This part is the wall round the motor of a small rotary stage. It joins the base to the top plate. Heights are from the stage's mounting face, positions from its axis.

- Base: top face at z 19.5, with a 126 mm bore 3.5 mm deep. Eight M3 screws come up to z 28.3 at (±28.5, ±62) and (±62, ±28.5). A 2.5 mm dowel stands 4 mm up at radius 65.5, 28.5°.
- Top plate: underside at z 40, with a 126 mm recess 2.5 mm deep. Eight M3 screws come down to z 33.4 at the same positions.
- Turning inside, not to be touched: 119 mm across up to z 22, 110 mm above that, and 122 mm from z 40 to 42.
- No payload passes through it. It centres the top plate round the turning rim, where the gap is 0.5 mm.
- Stay within 150 mm square.
- Clean room, wiped with alcohol; 150 a year.

The wall carries no payload, so stiffness comes second to holding two bores on one axis. I mill it from 6061 and nickel-plate it for wiping; 150 a year would not repay a casting tool.

A 123 mm bore leaves 0.5 mm round the 122 mm turning skirt. Outside, a drum of 134 mm gives a 5.5 mm wall. The screws stand further out, at 68 mm radius, so eight ribs of 5.3 mm radius carry them, and the drum between stays thin. One 2.5 mm core hole runs through each rib, tapped 10 mm deep from below and 8 mm from above.

A pilot of 125.88 mm at each end enters base and top plate with 0.06 mm of play a side. The lower pilot and the bore are cut in one set-up. A reamed hole for the dowel fixes the angle. At the top a 2.5 mm octagonal rim covers the ribs' ends and gives the top plate a full seat.

CAD program (build123d, mm):

```python
"""Housing."""

import math
from build123d import *

HALF = 67.5  # half the width across the straight flats
CORNER_R = 5.5  # the octagon's corners are rounded about its eight screws
CORNER_A, CORNER_B = 28.5, HALF - CORNER_R
BASE_TOP = 19.5
RIM_Z = 37.5
HOUSING_TOP = 40
DRUM_D, RIB_R, RIB_BLEND = 134, 5.3, 3.5
EDGE, LEAD_IN = 0.3, 0.5
PITCH = {2: 0.4, 2.5: 0.45, 3: 0.5, 4: 0.7, 6: 1}
HOUSING_DOWEL_D = 2.5
DOWEL_HOLE = 4.3
FREE = 0.03
UNDER_REAMER = 0.2
PILOT_PLAY = 0.06
PILOT_D, BORE_D, PILOT_DOWN, PILOT_UP = 126, 123, 2, 1.5
HOUSING_DOWEL_R, HOUSING_DOWEL_ANGLE = 65.5, 28.5
HOUSING_TAP_DOWN = 10
HOUSING_TAP_UP = 8


def polar(r, angle):
    return r * math.cos(math.radians(angle)), r * math.sin(math.radians(angle))


def four(x, y):
    return [(x, y), (-x, y), (-x, -y), (x, -y)]


CORNERS = sorted(four(CORNER_A, CORNER_B) + four(CORNER_B, CORNER_A), key=lambda p: math.atan2(p[1], p[0]))
HOUSING_DOWEL = polar(HOUSING_DOWEL_R, HOUSING_DOWEL_ANGLE)
DOWNWARD = (Align.CENTER, Align.CENTER, Align.MAX)


def chamfered(points):
    """The corners of a profile, with those that carry a third number broken by so much."""
    out = []
    for k, p in enumerate(points):
        if len(p) == 2:
            out.append(p)
            continue
        for q in (points[k - 1], points[(k + 1) % len(points)]):
            part = p[2] / math.dist(p[:2], q[:2])
            out.append((p[0] + (q[0] - p[0]) * part, p[1] + (q[1] - p[1]) * part))
    return out


def profile(points):
    with BuildSketch(Plane.XZ) as sketch:
        Polygon(*chamfered(points), align=None)
    return sketch.sketch


def on_top(z, points):
    """Places on a face that looks up."""
    return [Pos(x, y, z) for x, y in points]


def beneath(z, points):
    """Places on a face that looks down."""
    return [Pos(x, y, z) * Rot(180, 0, 0) for x, y in points]


def drill(places, d, deep, mouth=0):
    """Holes into a face, with a 90 degree mouth of that diameter."""
    with Locations(*places):
        Cylinder(d / 2, deep, align=DOWNWARD, mode=Mode.SUBTRACT)
        if mouth:
            Cone(d / 2, mouth / 2, (mouth - d) / 2, align=DOWNWARD, mode=Mode.SUBTRACT)


def ream(places, d, fit, deep=DOWEL_HOLE):
    """Blind dowel holes with the drilled room under the reamer."""
    drill(places, d + fit, deep)
    drill(places, d - UNDER_REAMER, deep + 0.6)


def octagon(radius=CORNER_R):
    with BuildSketch() as sketch:
        Polygon(*CORNERS, align=None)
        offset(amount=radius)
    return sketch.sketch


def ribbed_drum():
    with BuildSketch() as sketch:
        Circle(DRUM_D / 2)
        with Locations(*CORNERS):
            Circle(RIB_R)
        roots = [v for v in sketch.vertices() if abs(math.hypot(v.X, v.Y) - DRUM_D / 2) < 0.01 and abs(v.Y) > 1]
        fillet(roots, RIB_BLEND)
    return sketch.sketch


def at_height(z, sketch):
    return Pos(0, 0, z) * sketch


with BuildPart() as housing:
    extrude(at_height(RIM_Z, octagon()), HOUSING_TOP - RIM_Z, dir=(0, 0, 1))
    chamfer(housing.edges().group_by(Axis.Z)[-1], EDGE)
    extrude(at_height(BASE_TOP, ribbed_drum()), RIM_Z - BASE_TOP, dir=(0, 0, 1))
    # A pilot at each end
    low, high, r = BASE_TOP - PILOT_DOWN, HOUSING_TOP + PILOT_UP, PILOT_D / 2 - PILOT_PLAY
    revolve(profile([(0, low), (r, low, LEAD_IN), (r, high, LEAD_IN), (0, high)]), Axis.Z)
    drill(on_top(high, [(0, 0)]), BORE_D, high - low)
    drill(on_top(HOUSING_TOP, CORNERS), 3 - PITCH[3], HOUSING_TOP - BASE_TOP)
    drill(on_top(HOUSING_TOP, CORNERS), 3, HOUSING_TAP_UP)
    drill(beneath(BASE_TOP, CORNERS), 3, HOUSING_TAP_DOWN)
    ream(beneath(BASE_TOP, [HOUSING_DOWEL]), HOUSING_DOWEL_D, FREE)

result = housing.part
```
